We need the large spur wheel of a robot's waist drive, 400 a year. It sits on the hollow input gear of the main reducer and is driven by the motor's pinion.

Heights count upward from the input gear's seat face, on its axis:
- Seat: a flat ring from 84 to 110 mm diameter, with six M6 threads, 9.5 mm deep, evenly spaced on a 98 mm circle. A pilot of 83.96 mm rises from it to 17.5.
- Above the pilot sits a bearing, 80 x 100 x 10. A fixed boss of 124 mm diameter surrounds it and starts at 17.
- The gear room is 258 mm across, with its roof at 28.
- Pinion: axis 170 mm away, module 2.5, 40 teeth, 20° pressure angle, from 0 to 24.

Peak torque on the wheel is 68 N·m, and top speed 1,458 rpm. It runs in grease and reverses constantly.

The centre distance sets the tooth count: 2 × 170 / 2.5 − 40 = 96 teeth, 245 mm over the tips. That leaves 6.5 mm to the room's wall.

The tooth force is only 68 / 0.12 = 570 N. On 22 mm of face this bends the teeth at about 24 MPa, so the gearing geometry sets the size, not strength. The pinion's 24 mm covers the whole face.

A full-thickness disc would hit the fixed boss at 17. I therefore turn a recess 210 mm across into the top and leave an 8 mm web. Six M6 screws on a 98 mm circle hold the web to the seat. Their heads end at 14, 3 mm under the boss.

The blank is tempered 42CrMo4, turned and drilled. Its 84 mm bore is ground, and the teeth are hobbed from that bore so that they run true to the pilot. Gas nitriding then hardens the flanks with little distortion.

The model, in FreeCAD:

```python
"""Waist wheel."""

import FreeCAD as App
import Part
from FreeCAD import Vector
from math import acos, cos, degrees, pi, radians, sin, tan

CLEARANCE = {3: 3.4, 4: 4.5, 5: 5.5, 6: 6.6, 8: 9, 10: 11, 12: 13.5, 16: 17.5}  # ISO 273


class Bolts:
    """Cap screws of class 12.9, set with threadlocker, at spots of a joint face; grip is the length that they clamp."""

    def __init__(self, spots, d, grip, length):
        self.spots, self.d, self.grip, self.length = spots, d, grip, length


class Spur:
    """Involute teeth between two heights of a blank."""

    def __init__(self, module, teeth, start, end):
        self.module, self.teeth, self.start, self.end = module, teeth, start, end
        self.tip = module * (teeth + 2) / 2


def polar(radius, angle):
    return radius * cos(radians(angle)), radius * sin(radians(angle))


def circle_of(d, count, start=0):
    return [polar(d / 2, start + k * 360 / count) for k in range(count)]


def stepped(*steps):
    """Points (r, z) of a run of cylinders, each given as (diameter, from, to)."""
    return [(d / 2, z) for d, start, end in steps for z in (start, end)]


EDGE = 0.5  # of turned pieces
BACKLASH = 0.1
CENTRE_GEAR_PILOT = 84
WAIST_WHEEL = Spur(2.5, 96, 0, 22)
WAIST_WHEEL_BOLTS = Bolts(circle_of(98, 6), 6, 8, 16)
WAIST_WHEEL_BLANK = stepped((2 * WAIST_WHEEL.tip, 0, WAIST_WHEEL.end), (210, WAIST_WHEEL.end, WAIST_WHEEL_BOLTS.grip), (CENTRE_GEAR_PILOT, WAIST_WHEEL_BOLTS.grip, 0))


def spun(profile):
    """A profile (r, z) revolved about z."""
    points = [Vector(r, 0, z) for r, z in profile]
    face = Part.Face(Part.makePolygon(points + points[:1]))
    return face.revolve(Vector(0, 0, 0), Vector(0, 0, 1), 360)


def broken(profile):
    """A turned profile, anticlockwise, with its square outside corners chamfered."""
    points = []
    for before, corner, after in zip([profile[-1], *profile], profile, [*profile[1:], profile[0]]):
        here = Vector(*corner, 0)
        a, b = here - Vector(*before, 0), Vector(*after, 0) - here
        size = min(EDGE, 0.3 * a.Length, 0.3 * b.Length)
        a.normalize()
        b.normalize()
        if corner[0] > 0 and a.cross(b).z > 0.99:
            points += [(p.x, p.y) for p in (here - a * size, here + b * size)]
        else:
            points.append(corner)
    return points


def turned(profile):
    return spun(broken(profile))


def clearance_holes(bolts):
    """Clearance holes over a joint face."""
    return [Part.makeCylinder(CLEARANCE[bolts.d] / 2, bolts.grip, Vector(x, y, 0)) for x, y in bolts.spots]


def half_gap(module, teeth, radius, backlash=BACKLASH):
    """Half the angle of the gap between two involute teeth of 20 degrees, at a radius."""
    pressure = radians(20)
    there = acos(min(module * teeth / 2 * cos(pressure) / radius, 1))
    return degrees((pi / 2 + backlash / module) / teeth - (tan(pressure) - pressure) + (tan(there) - there))


def spur_gaps(gear):
    """The gaps between the teeth, one of them on +x."""
    module, count = gear.module, gear.teeth
    root = gear.tip - 2.25 * module
    flank = [polar(r, half_gap(module, count, r)) for r in (root + 0.35 * module, root + 1.25 * module, gear.tip + 0.1 * module)]
    left = [Vector(x, y, gear.start) for x, y in flank]
    right = [Vector(x, -y, gear.start) for x, y in flank]
    outline = Part.Wire([
        Part.Arc(*left).toShape(),
        Part.LineSegment(left[-1], right[-1]).toShape(),
        Part.Arc(*right[::-1]).toShape(),
        Part.Arc(right[0], Vector(root - 0.02 * module, 0, gear.start), left[0]).toShape(),
    ])
    gap = Part.Face(outline).extrude(Vector(0, 0, gear.end - gear.start))
    return [gap.rotated(Vector(0, 0, 0), Vector(0, 0, 1), k * 360 / count) for k in range(count)]


wheel = turned(WAIST_WHEEL_BLANK)
wheel = wheel.cut(spur_gaps(WAIST_WHEEL))
wheel = wheel.cut(clearance_holes(WAIST_WHEEL_BOLTS))

result = wheel
Part.show(result)
```
